A voltage converter lies open on a rover's deck, where fingers and loose wires could touch it. It needs one cover that leaves its display readable and its controls usable.

Datum: the board's centre and top face, mm. The board is 66 x 41. Four pillars with M3 threads stand at (±29, ±17) and carry the cover's underside at z 10.

Under it are:
- a display, 8.5 high, to be read from above;
- two trimmers, 4.8 x 9.5, at (−6, −11) and (11, −11), whose screws reach z 10.6;
- two push buttons, caps 3.5 x 4, at (25.5, 2.5) and (25.5, 9.5), which reach z 12.5.

The sides may stay open for air and cables. It carries no load beyond a careless hand.

A flat, clear plate on the four pillars meets all of this, so I laser-cut it from acrylic. The display then needs no window.

The thickness follows from the buttons. At 2 mm the cover's top lies at z 12, and the caps stand 0.5 mm proud: enough to press, but hard to hit by accident. A 3 mm plate would bury them.

The button windows are 4.5 x 5 mm, with 0.5 mm round each cap, and leave a 2 mm web between them, as wide as the plate is thick. The trimmer windows are 5.8 x 10.5 mm, because the adjusting screws rise into the plate. All windows have 1 mm corners, since acrylic cracks from sharp ones.

Overall it is 68 x 43.5 mm, about 1 mm over the board on every side, with 3.4 mm holes for the M3 screws.

The model, in CadQuery:

```python
"""Converter cover; z = 0 is its underside, which lies 10 mm above the board's top face."""

import cadquery as cq

M3_CLEAR = 3.4
SIDES = (-1, 1)
CONVERTER_HOLES = [(29 * i, 17 * j) for i in SIDES for j in SIDES]
COVER_SIZE, COVER_T, COVER_CORNER, WINDOW_CORNER = (68, 43.5), 2, 3, 1
TRIMMERS, TRIMMER_SIZE = [(-6, -11), (11, -11)], (4.8, 9.5, 9)
BUTTONS, BUTTON_W = [(25.5, 2.5), (25.5, 9.5)], 4.5


def slab(size, corner, z, at=(0, 0)):
    """A plate with round corners."""
    return (
        cq.Workplane("XY", origin=(*at, z[0]))
        .rect(*size)
        .extrude(z[1] - z[0])
        .edges("|Z")
        .fillet(corner)
    )


COVER_WINDOWS = [(at, (TRIMMER_SIZE[0] + 1, TRIMMER_SIZE[1] + 1)) for at in TRIMMERS] + [(at, (BUTTON_W, BUTTON_W + 0.5)) for at in BUTTONS]

cover = (
    slab(COVER_SIZE, COVER_CORNER, (0, COVER_T))
    .cut(cq.Workplane("XY").pushPoints(CONVERTER_HOLES).circle(M3_CLEAR / 2).extrude(COVER_T))
)
for at, size in COVER_WINDOWS:
    cover = cover.cut(slab(size, WINDOW_CORNER, (0, COVER_T), at))

result = cover
```
